Design the housing between a robot's last joint and its tool flange. z = 0 is its upper face; angles run round the axis from the joint's dowel.

Above, the joint's spigot is 68 mm across and 10 long, with eight radial M3 threads from 22.5° and a 5 mm dowel at 0°, all at z = -5. An elastic band with a free bore of 73.2 covers them. Below, the tool flange seats at z = -42. It has a centring spigot 62 across and 1.3 high, six M2.5 screws on a 69 circle from 30°, and a slot for a 3 mm pin at 15°, radius 34.

Inside goes a round board of 59, its top at z = -32, with three M3 screws on a 48 circle at 30°, 150° and 270°. Its six lamps, evenly spaced on a 54 circle from 0°, light a turquoise ring, 74 bore and 4.9 high, just above the flange. Two M12 x 0.75 buttons, 12 deep with heads 15 across, and an M8 x 0.5 socket with a head 11 across face outward.

The wrist peaks at 36 N m. 100 a year.

Nearly every interface is round and shares one axis, so I turn the body from 6061-T6 bar and paint it. The joint's socket and the flange's 62 mm bore then run true to each other.

A 4 mm web from z = -26 to -30 divides the inside. The board hangs below it on 2 mm spacers; a 36 mm hole lets the cables through. Above the web, 16 mm of height takes the buttons and the socket at z = -19.5. They sit 120° apart on spot-faced flats, where the wall leaves 6.5 mm of thread.

The outside is 77 mm, stepped down to 74 at the top for the band and at the bottom for the turquoise ring. Six radial 2 mm holes carry light pipes from the lamps to that ring. Apart from the metal beside the flange's screws and pin, 1.2 mm at the least, the thinnest wall is the 3 mm socket collar. At 36 N m it sees about 4 MPa through the screw holes, so access and thread length set the sizes, not strength.

The part in FreeCAD (millimetres):

```python
"""Tool body."""

import FreeCAD as App
import Part
from FreeCAD import Vector
from math import cos, radians, sin, tan

PITCH = {2.5: 0.45, 3: 0.5, 4: 0.7, 5: 0.8, 6: 1, 8: 1.25}
CLEAR = {2.5: 2.9, 3: 3.4, 4: 4.5, 5: 5.5, 6: 6.6, 8: 9}
TAP_DRILL = {2.5: 2.05, 3: 2.5, 4: 3.3, 5: 4.2, 6: 5, 8: 6.8}
SUNK_HEAD = 2.24
LEAD_IN, BOND = 0.5, 0.02  # chamfer at seats; gap a side for retaining compound
RING_COUNT = 8
PIN_D = 5


class SMALL:
    collar, collar_r, socket_r, screw = 10, 37, 34, 3


class TOOL:
    r, bore, web, web_back = 38.5, 31, -26, -30
    ring, ring_r, end = -37, 37, -42
    screw_circle, board_circle, posts = 34.5, 24, (30, 150, 270)
    port_z, pipe_d, dowel_angle, dowel_r = -19.5, 2, 15, 34


TOOL_PORTS = [("button", 120, 12, 0.75, 16), ("socket", 0, 8, 0.5, 12), ("far_button", 240, 12, 0.75, 16)]  # angle, thread, pitch, seat
Z = Vector(0, 0, 1)


def revolved(points):
    """A round piece from half its section, as (radius, z)."""
    corners = [Vector(r, 0, z) for r, z in points]
    face = Part.Face(Part.makePolygon(corners + corners[:1]))
    return face.revolve(Vector(0, 0, 0), Z, 360)


def spot(point, out):
    """A place whose z points along out."""
    return App.Placement(point, App.Rotation(Z, out))


def radial(angle):
    return Vector(cos(radians(angle)), sin(radians(angle)), 0)


def circle_of(radius, angles, z=0, out=Z):
    return [spot(radial(a) * radius + Z * z, out) for a in angles]


def spaced(count, first=0):
    return [first + 360 * k / count for k in range(count)]


def cutter(places, points):
    """A round feature of that half section at each place."""
    shape = revolved(points)
    return [shape.transformed(place.toMatrix()) for place in places]


def rods(places, d, low, high):
    return cutter(places, [(0, low), (d / 2, low), (d / 2, high), (0, high)])


def holes(places, d, depth):
    return rods(places, d, -depth, 1)


def drill_point(d, depth):
    return [(d / 2, -depth), (0, -depth - d / 2 / tan(radians(59)))]


def tapped(places, d, depth):
    """Blind threads, drilled three pitches deeper."""
    return cutter(places, [(0, 0), (d / 2, 0), (d / 2, -depth), (TAP_DRILL[d] / 2, -depth), *drill_point(TAP_DRILL[d], depth + 3 * PITCH[d])])


def doweled(places, d, depth):
    """Blind reamed holes, drilled 1 deeper for the reamer's lead."""
    return cutter(places, [(0, 0), (d / 2, 0), (d / 2, -depth), (d / 2 - 0.04, -depth - 1), *drill_point(d - 0.2, depth + 1)])


def countersunk(places, d, depth):
    """Clearance holes for heads that lie flush with the places."""
    head = SUNK_HEAD * d / 2
    return cutter(places, [(0, 1), (head + 1, 1), (CLEAR[d] / 2, CLEAR[d] / 2 - head), (CLEAR[d] / 2, -depth), (0, -depth)])


def ring_screws(j):
    """The countersunk screws round a socket whose mouth is at z = 0."""
    radius = j.collar_r - 0.3
    return [spot(radial(a) * radius - Z * (j.collar / 2), radial(a)) for a in spaced(RING_COUNT, 180 / RING_COUNT)]


def ring_pin(j, angle=0):
    """The dowel between two of those screws: a link fits one way only, and always finds its zero again."""
    return spot(radial(angle) * (j.collar_r - 0.1) - Z * (j.collar / 2), radial(angle))


def tool_port(angle, radius=TOOL.r - 1):
    return spot(radial(angle) * radius + Z * TOOL.port_z, radial(angle))


def tool_dowel(out):
    """It clocks the tool flange on the body."""
    return spot(radial(TOOL.dowel_angle) * TOOL.dowel_r + Z * TOOL.end, out)


def tool_body_section():
    t, j = TOOL, SMALL
    return [(j.socket_r + LEAD_IN, 0), (j.collar_r, 0), (j.collar_r, -j.collar), (t.r, -j.collar), (t.r, t.ring), (t.ring_r - BOND, t.ring), (t.ring_r - BOND, t.end),
            (t.bore + LEAD_IN, t.end), (t.bore, t.end + LEAD_IN), (t.bore, t.web_back), (18, t.web_back), (18, t.web), (t.bore, t.web), (t.bore, -j.collar),
            (j.socket_r, -j.collar), (j.socket_r, -LEAD_IN)]


LIGHT_PIPES = [spot(radial(a) * TOOL.ring_r + Z * ((TOOL.ring + TOOL.end) / 2), radial(a)) for a in spaced(6)]

t = TOOL
body = revolved(tool_body_section())
body = body.cut(countersunk(ring_screws(SMALL), SMALL.screw, 4))
body = body.cut(holes([ring_pin(SMALL)], PIN_D, 4))
body = body.cut(doweled([tool_dowel(-Z)], 3, 4))
body = body.cut(tapped(circle_of(t.screw_circle, spaced(6, 30), t.end, -Z), 2.5, 6.5))
body = body.cut(holes(circle_of(t.board_circle, t.posts, t.web_back, -Z), 3, t.web - t.web_back))
body = body.cut(holes(LIGHT_PIPES, t.pipe_d, 7))
for _, angle, thread, _, seat in TOOL_PORTS:
    body = body.cut(holes([tool_port(angle)], thread, 8))
    body = body.cut(rods([tool_port(angle)], seat, 0, 2))

result = body
Part.show(result)
```
